Background: a probe holder for wafer tests takes plug-in needle blades, and this part is their socket. It is also the electrical guard. All positions are from the middle of its mouth.

- The blade's arm is 0.635 mm thick, 3.81 mm high and 10.2 mm long. Its leg stops at the mouth. Tilt may not exceed 0.5 degrees.
- A contact set lies along the left wall: a ceramic plate 0.25 x 4.1 mm, 13 mm long, soldered at its rear and free to slide elsewhere, with a spring on it. Plate, spring fold and blade need 1.6 mm of width, play included. The spring presses the blade on the right wall with up to 2 N.
- The rear end, 18.5 mm back, is soldered into a housing slot 2.6 mm wide. The slot's ceiling is 2.4 mm above the axis, the housing's underside 0.825 mm above it.
- The plate's rear joint is soldered from below, after assembly.
- Outside width: 3 mm at most. 230 °C. 1,000 a year.

The blade needs flat walls and sharp inner corners over 10 mm deep, which a broach gives and a milling cutter does not. So the part is sawn from drawn brass tube and broached to 1.68 x 3.86 mm. The height leaves the arm 0.05 mm of play, or 0.28 degrees of tilt.

Outside it is 2.5 x 4.8 mm, with side walls of 0.41 mm and a roof and floor of 0.47. Grooves 0.33 mm wide along the left wall, 4.2 mm from top to bottom, hold the ceramic plate's edges and let it slide as the metals grow.

The rear underside is milled off at 21 degrees over 8.4 mm. This opens the way to the plate's solder joint and brings the end flush with the housing's underside. The inner floor still runs 11.3 mm from the mouth, so it guides the whole arm. The part is plated inside and out, since the passage wall is a guard contact.

The model, in CadQuery:

```python
"""Nose. The blade socket, from the middle of its mouth. Blades are sold apart.
Roof and floor guide the arm of the L-shaped blade, and its leg stops against the floor's end."""

from math import radians, tan
import cadquery as cq

BODY = 6.35
NOSE_W, NOSE_H, NOSE_L, NOSE_R, PASSAGE_W = 2.5, 4.8, 18.5, 0.2, 1.68
NOSE_Z = -4
BLADE_H = 3.81
BLADE_PLAY = 0.05
SEAT_W, SEAT_H = 0.33, 4.2  # grooves in the nose's roof and floor hold the insulator's edges
SLOPE_ANGLE = 21  # the nose's rear underside
PASSAGE_H = BLADE_H + BLADE_PLAY
SLOT_DEPTH = BODY / 2 + NOSE_Z + NOSE_H / 2
SLOPE_L = (NOSE_H - SLOT_DEPTH) / tan(radians(SLOPE_ANGLE))

side = (
    cq.Workplane("YZ")
    .polyline([(0, NOSE_H / 2), (0, -NOSE_H / 2), (NOSE_L - SLOPE_L, -NOSE_H / 2),
               (NOSE_L, NOSE_H / 2 - SLOT_DEPTH), (NOSE_L, NOSE_H / 2)])
    .close()
    .extrude(NOSE_W, both=True)
)
passage = cq.Workplane("XZ").rect(PASSAGE_W, PASSAGE_H).extrude(-NOSE_L)
seat = (
    cq.Workplane("XZ")
    .center((SEAT_W - PASSAGE_W) / 2, 0)
    .rect(SEAT_W, SEAT_H)
    .extrude(-NOSE_L)
)

result = (
    cq.Workplane("XZ")
    .rect(NOSE_W, NOSE_H)
    .extrude(-NOSE_L)
    .edges("|Y")
    .fillet(NOSE_R)
    .cut(passage)
    .cut(seat)
    .intersect(side)
)
```
